Four posts carry the head frame of an indoor guide tower for a small test lander. Heights are from the post's foot.

- The foot stands on a sill 80 mm wide; the head frame lies on top at 2,700 mm.
- Brackets hold the foot on the two sides that face along the sill. Their M8 clearance holes are 24 and 54 mm up, in two columns 40 mm apart. On the inner of these sides another bracket holds the head frame, with its holes 24 and 54 mm below the top.
- A brace's straps meet the outer of these sides at 535 and 726 mm, with M8 holes 40 mm apart.
- Rails 40 mm wide meet the inner sides. Those that run along the sill are centred at 495 mm, and on two of the posts also at 1,560 mm, 20 mm outward of the post's middle. Those that run across it are centred at 1,560 and 2,680 mm.
- When a falling lander is caught, each post takes 1.45 kN downwards. It must stand that even as a free mast.
- Fitters plumb the tower on site, so every joint must be able to shift along the post.
- Two people carry it; steam reaches it.
- Eight are needed a year.

Joints that shift on site rule out drilled holes, so I take slotted profile and saw it square to 2,700 mm. The 40 x 80 section has two slots on each wide face, 40 mm apart, which is the spacing of the bracket and strap holes. The wide faces therefore look along the sill, and the narrow faces, with one slot each, take the cross rails.

The load is small but the post is slender. About its weak axis the section has roughly 21 cm4. As a free mast it buckles at pi2 x 69,000 x 212,000 / (4 x 2,700 squared) = 5.0 kN, over three times the 1.45 kN, before brace and rails help.

In 6063-T6 it weighs about 10 kg, an easy lift for two, and steam does it no harm. The saw cut is the only operation.

The part in build123d (millimetres):

```python
"""Post. Its middle is the origin, so its foot lies at z = -1350 and its top at z = 1350; its wide faces look along x, as the sill runs."""

from math import cos, radians, sin
from build123d import *

GRID = 40
SLOT_MOUTH, SLOT_LIP, SLOT_WIDTH, SLOT_SHOULDER, SLOT_DEPTH, CORE_HOLE, PROFILE_R = 8.2, 4.3, 20, 6.5, 12.3, 6.8, 2
VOID, VOID_AT = 5.5, 15  # corner voids
POST_L = 2700


def outline(plane, corners):
    """A face through corners (x, y), or (x, y, radius) where the corner is rounded."""
    with BuildSketch(plane) as sketch:
        with BuildLine():
            Polyline(*[c[:2] for c in corners], close=True)
        make_face()
        for x, y, radius in (c for c in corners if len(c) > 2):
            fillet(sketch.vertices().sort_by_distance((x, y, 0))[0], radius)
    return sketch.sketch


def profile_section(cells):
    """Outline, voids and core holes of the profile that is one or two cells long in y."""
    half, long = GRID / 2, cells * GRID / 2
    centres = [(k - (cells - 1) / 2) * GRID for k in range(cells)]
    flank = [(SLOT_MOUTH / 2, 0), (SLOT_MOUTH / 2, SLOT_LIP), (SLOT_WIDTH / 2, SLOT_LIP), (SLOT_WIDTH / 2, SLOT_SHOULDER), (SLOT_WIDTH / 2 - SLOT_DEPTH + SLOT_SHOULDER, SLOT_DEPTH)]
    slot = [(-a, d) for a, d in flank] + flank[::-1]
    side = [*((a, d - long) for a, d in slot), (half, -long, PROFILE_R), *((half - d, c + a) for c in centres for a, d in slot), (half, long, PROFILE_R)]
    voids = [[(sx * VOID_AT + x * VOID / 2, sy * (long - half + VOID_AT) + y * VOID / 2) for x, y in ((-1, -1), (1, -1), (1, 1), (-1, 1))] for sx in (-1, 1) for sy in (-1, 1)]
    if cells == 2:
        lobe = [(4.4, -12.3), (9, -7.7), (17.5, -7.7), (17.5, 7.7), (9, 7.7), (4.4, 12.3)]
        voids.append(lobe + [(-x, -y) for x, y in lobe])
    return side + [(-c[0], -c[1], *c[2:]) for c in side], voids, [(0, c) for c in centres]


cells = 2
length = POST_L
mitre = 0

corners, voids, cores = profile_section(cells)
with BuildPart() as piece:
    with BuildSketch():
        add(outline(Plane.XY, corners))
        for void in voids:
            add(outline(Plane.XY, void), mode=Mode.SUBTRACT)
        with Locations(*cores):
            Circle(CORE_HOLE / 2, mode=Mode.SUBTRACT)
    extrude(amount=length / 2 + GRID * bool(mitre), both=True)
    for end in (-1, 1) if mitre else ():
        split(bisect_by=Plane((0, 0, end * length / 2), z_dir=(-sin(radians(mitre)), 0, end * cos(radians(mitre)))), keep=Keep.BOTTOM)

result = piece.part
```
